Turning a piston rod's 4 mm of vertical travel into 3 mm of horizontal jaw travel is the task of this small crank. There are four in each air gripper, so 4,000 a year, and they must interchange.

Take the pivot as the origin: a hardened 3 mm pin across a fork 3.4 mm wide, whose floor is 4 mm below. The rod's axis is 14 mm to one side. It has a groove 3.43 mm high round a 3.8 mm neck, and the groove's centre moves from 2 mm below the pivot to 2 mm above. Over the pivot, a jaw has a cross slot 3.43 mm wide, open downward at 6.5 mm and closed at 9.6 mm, which moves 1.5 mm to each side. If one jaw jams, the rod pushes with 188 N and the jaw takes 251 N. Everything runs in grease.

The travels fix the arms' ratio at 4:3. An arm of 10 mm puts the nose 4 mm from the rod's axis, 0.4 mm clear of the neck, and the jaw's arm is then 7.5 mm. With the arms at right angles, the ratio holds through the whole swing.

Nose and tip are 3.4 mm rounds with 0.03 mm of play. Under 251 N the tip's line contact is about 1,340 MPa, so the lever is case-hardened 16MnCr5. Its profile is laser-cut from 3.04 mm sheet with stock on both ends. After hardening the bore is ground to 3.03 mm, and nose and tip are ground from it, which makes the levers interchange.

The arms taper from a hub of 3.5 mm radius, which clears the fork's floor by 0.5 mm. Where the long arm is 4.1 mm wide, 188 N × 4 mm gives 89 MPa.

The model, in OpenSCAD:

```openscad
// Lever.

$fn = 96;
eps = 0.01;

LEAD_IN = 0.3;
// to the rod and to the jaw
NOSE_ARM = 10;
TIP_ARM = 7.5;
// from 11 gauge sheet; nose and tip are ground
LEVER_T = 3.04;
HUB_R = 3.5;
NOSE_D = 3.4;
ARM_END_W = 2;
WAIST_R = 1.7;
LEVER_BORE = 3.03;  // ground, for a running fit on the pin

function polar(radius, angle) = radius * [cos(angle), sin(angle)];

LEVER_ARMS = [[TIP_ARM, 90], [NOSE_ARM, 180]];  // length and direction, at mid stroke

// A through hole with chamfered mouths, up from z = 0.
module bored(d, depth) {
    translate([0, 0, -eps])
        cylinder(d = d, h = depth + 2 * eps);
    translate([0, 0, depth - LEAD_IN])
        cylinder(r1 = d / 2, r2 = d / 2 + LEAD_IN + eps, h = LEAD_IN + eps);
    translate([0, 0, -eps])
        cylinder(r1 = d / 2 + LEAD_IN + eps, r2 = d / 2, h = LEAD_IN + eps);
}

// An arm with sides tangent to the hub and a round end.
module lever_arm(arm, angle) {
    reach = norm([arm, ARM_END_W / 2]);
    spread = atan(ARM_END_W / 2 / arm);
    tangent = spread + acos(HUB_R / reach);
    polygon([
        polar(HUB_R, angle - tangent),
        polar(reach, angle - spread),
        polar(reach, angle + spread),
        polar(HUB_R, angle + tangent)
    ]);
    translate(polar(arm, angle))
        circle(d = NOSE_D);
}

// The pivot is the origin; the tip points to +y, the nose to -x.
module lever_outline() {
    offset(r = -WAIST_R) offset(r = WAIST_R)
        union() {
            circle(HUB_R);
            for (a = LEVER_ARMS)
                lever_arm(a[0], a[1]);
        }
}

difference() {
    linear_extrude(LEVER_T)
        lever_outline();
    bored(LEVER_BORE, LEVER_T);
}
```
